The motor electronics of a robot go into its hull as one unit, wired to the loom afterwards. Please design the base that carries them, 12 a year.

From its centre, x across and y toward the rear:
- Three motor drivers, 70 × 90 mm, centred at x = -74, 0 and 74, y = -34. Each has four M4 holes, 58 × 50 mm apart, in a 4 mm foot that also sheds heat.
- A distribution block with M4 holes at (9, 78) and (87, 78), and a fuse block with them at (-86, 67) and (-8, 67). Their feet are 4 mm thick.
- Four fixed posts with M4 threads, 6.5 mm deep, at (±102, 85) and (±55, -85).

The load is 0.65 kg, and it shakes. The unit is lowered flat through an opening 227 mm wide. Below it nobody can reach a nut.

Nothing can be held from below, so the plate itself must carry the threads. That sets its thickness: 4.8 mm gives an M4 almost seven turns. An M4 × 8 screw through a 4 mm foot enters by 4 mm and doesn't come out underneath. The sixteen threads are tapped after laser cutting.

The plate is 222 mm wide, 2.5 mm a side less than the opening. The three drivers take 218 mm of that with 4 mm between them. It is 186 mm long, enough for the drivers and the two blocks behind them. The corners are rounded by 6 mm, so that they don't catch on the way in.

Four plain 4.5 mm holes match the posts. An M4 × 10 screw reaches 5.2 mm into the 6.5 mm thread there.

I use 5052 aluminium and leave it bare. The drivers' feet then lie on metal, and the plate spreads their heat.

The model, in FreeCAD:

```python
"""Front backplate."""

import FreeCAD as App
import Part
from FreeCAD import Vector

PLATE = 4.8
EDGE_R = 3
CLEAR = {3: 3.4, 4: 4.5, 5: 5.5, 6: 6.6, 8: 9}
BACKPLATE, BACKPLATE_Y = (222, 186), 262
BACKPLATE_HOLES = ((102, -85), (55, 85))  # the posts: x, and y toward the front
DRIVER_PITCH = 74
DRIVER_Y = -296
DRIVER_HOLES = (58, 50)
BLOCK_X = 48
BLOCK_Y = -184
BLOCK_HOLES = 78
BRANCH_AT = (-47, -195)
SIDES = (-1, 1)


def corners(width, length, x=0, y=0):
    return [(x + i * width / 2, y + j * length / 2) for i in SIDES for j in SIDES]


DRIVER_SCREWS = [p for k in (-1, 0, 1) for p in corners(*DRIVER_HOLES, k * DRIVER_PITCH, DRIVER_Y)]
BLOCK_SCREWS = [(x + k * BLOCK_HOLES / 2, y) for x, y in ((BLOCK_X, BLOCK_Y), BRANCH_AT) for k in SIDES]
end = -1
tapped = [*DRIVER_SCREWS, *BLOCK_SCREWS]

width, length = BACKPLATE
plate = Part.makeBox(width, length, PLATE, Vector(-width / 2, -length / 2, 0))
plate = plate.makeFillet(2 * EDGE_R, [e for e in plate.Edges if e.BoundBox.ZLength > PLATE / 2])

holes = [
    Part.makeCylinder(CLEAR[4] / 2, PLATE + 2, Vector(side * x, end * y, -1))
    for side in SIDES
    for x, y in BACKPLATE_HOLES
]
for x, y in tapped:  # M4
    holes.append(Part.makeCylinder(4 / 2, PLATE + 2, Vector(x, y - end * BACKPLATE_Y, -1)))

result = plate.cut(holes)
Part.show(result)
```
